- One of a pair of side plates that carry a scooter's head tube and fold about a block on the deck.
- Datum: pivot centre; s runs towards the head tube, n square to it, up and back.
- Pivot: 8 mm bolt. The block's face is 16 mm from the scooter's middle plane.
- Head tube lug: 10 mm thick, on the middle plane, held by 8 mm bolts at (139.1, -4.0) and (161.7, 18.7). It thickens beyond the line s = n + 162.8 mm, and the plate must end short of that.
- A 6 mm clamping rod passes at (24.4, 5.6).
- A release button's housing, thread M12 x 1, sits at (44.2, 8.6).
- While folded, a sprung pin stands 5 mm out of the block at radius 45 mm. On unfolding, the plate's lower edge sweeps over it and must push it in.
- Load: half of 209 Nm in the plate's plane, midway along.
- Outdoors; 20,000 a year.

The plate has to step inward by 11.1 mm, from the block's face to the lug. It is blanked from 6 mm 6061-T6, cranked, machined and anodised blue. T6 cracks in tight bends, so the inside radius is 24 mm, four thicknesses. The crank lies between s = 75 and 113 mm, more than 20 mm from the nearest hole edge.

The plate is 50 mm wide. In its own plane it sees 104,500 / 2,500 mm³ = 42 MPa. The crank adds sideways bending, for an estimated 108 MPa in all, of 240; samples should confirm it.

It runs 0.1 mm off the block, close enough for the clamping rod to pull it tight.

A 45 degree ramp, 5.2 mm deep, is cut into the inner face at the lower edge, where the sprung pin meets it. As the column comes up, the ramp presses the 5 mm pin home, and the user needn't touch the button.

CAD program (OpenSCAD, mm):

```openscad
// Left neck plate.

$fn = 96;

WHEEL_R = 100;
WHEELBASE = 680;
BOLT_HOLE = 8;
PIVOT = [490, 100];
BLOCK_HALF = 16;
LOCK_R = 45;
LEFT_LOCK = 64;
ROD_R = 25;
ROD_ANGLE = 66;
NECK_ANGLE = 53;
NECK_T = 6;
NECK_PLAY = 0.1;
NECK_TOP = 34;
NECK_LOW = -16;
NECK_EYE = 13;
CRANK_FROM = 80;
CRANK_TO = 108;
CRANK_R = 24;
// lead-in for the pin
RAMP_DEPTH = 5.2;
RAMP_SLOPE = 45;
RAMP_LONG = 9;
RAMP_LOW = 41.5;
HOUSING_THREAD = 12;
ROD_HOLE = 6.2;
RAKE = 8;
FORK_OFFSET = 8;
LUG_HALF = 5;
LUG_FROM = -65;
NECK_BOLTS = [[-79, 154], [-79, 122]];
eps = 0.01;

function polar(r, angle) = r * [cos(angle), sin(angle)];

function turned(p, angle) =
    let (c = cos(angle), s = sin(angle))
    [p.x * c - p.y * s, p.x * s + p.y * c];

function unit(v) = v / norm(v);

NECK_IN = BLOCK_HALF + NECK_PLAY;
ROD_AT = polar(ROD_R, ROD_ANGLE - NECK_ANGLE);

// A point beside the steering axis, as seen on the neck plates.
function in_neck(p) =
    turned(turned([p.x - FORK_OFFSET, p.y], RAKE) + [WHEELBASE, WHEEL_R] - PIVOT, -NECK_ANGLE);

// The points of one corner, rounded when it has a radius.
function corner_points(before_point, corner, after_point, radius) =
    radius == 0 ? [corner] :
    let (
        before = unit(before_point - corner),
        after = unit(after_point - corner),
        half = acos(before * after) / 2,
        start = corner + before * radius / tan(half),
        middle = corner + unit(before + after) * radius / sin(half),
        from = atan2(start.y - middle.y, start.x - middle.x),
        turn = sign(cross(-before, after)) * (180 - 2 * half),
        steps = max(2, ceil(abs(turn) * $fn / 360))
    )
    [for (i = [0 : steps]) middle + polar(radius, from + turn * i / steps)];

// A closed outline with rounded corners.
module rounded(points, radii) {
    n = len(points);
    polygon([
        for (i = [0 : n - 1])
            each corner_points(points[(i + n - 1) % n], points[i], points[(i + 1) % n], radii[i])
    ]);
}

module neck_outline() {
    p0 = in_neck([LUG_FROM - 1, 0]);
    p1 = in_neck([LUG_FROM - 1, 100]);
    front = [
        for (n = [NECK_LOW, NECK_TOP])
            [p0.x + (n - p0.y) * (p1.x - p0.x) / (p1.y - p0.y), n]
    ];
    rounded(
        [[-22, NECK_LOW + 3], [25, NECK_LOW], front[0], front[1], [12, NECK_TOP]],
        [NECK_EYE - 0.5, 40, 8, 8, 8]
    );
}

neck_holes = [
    [[0, 0], BOLT_HOLE],
    [ROD_AT, ROD_HOLE],
    [polar(LOCK_R, LEFT_LOCK - NECK_ANGLE), HOUSING_THREAD],
    for (p = NECK_BOLTS) [in_neck(p), BOLT_HOLE]
];

// cranked strip, seen from the side
lug_out = LUG_HALF + NECK_T;
neck_out = NECK_IN + NECK_T;
crank_angle = atan2(NECK_IN - LUG_HALF, CRANK_TO - CRANK_FROM);
shift = NECK_T / 2 * tan(crank_angle / 2);
strip = [
    [-30, NECK_IN],
    [CRANK_FROM - shift, NECK_IN],
    [CRANK_TO - shift, LUG_HALF],
    [210, LUG_HALF],
    [210, lug_out],
    [CRANK_TO + shift, lug_out],
    [CRANK_FROM + shift, neck_out],
    [-30, neck_out]
];
strip_radii = [0, CRANK_R, CRANK_R + NECK_T, 0, 0, CRANK_R, CRANK_R + NECK_T, 0];

module plate() {
    difference() {
        intersection() {
            rotate([90, 0, 0])
                linear_extrude(100, center = true)
                    rounded(strip, strip_radii);

            // outline, seen from the face
            linear_extrude(40)
                neck_outline();
        }

        for (hole = neck_holes)
            translate(hole[0])
                cylinder(d = hole[1], h = 40);
    }
}

ramp_width = 2 * RAMP_DEPTH / tan(RAMP_SLOPE);

module ramp() {
    translate([RAMP_LOW, NECK_LOW, NECK_IN - eps])
        hull()
            for (x = [-RAMP_LONG / 2, RAMP_LONG / 2])
                translate([x, 0, 0])
                    cylinder(
                        r1 = ramp_width / 2 + eps / tan(RAMP_SLOPE),
                        r2 = 0.02 / tan(RAMP_SLOPE),
                        h = RAMP_DEPTH - 0.02 + eps
                    );
}

mirror([0, 0, 1])
    difference() {
        plate();
        ramp();
    }
```
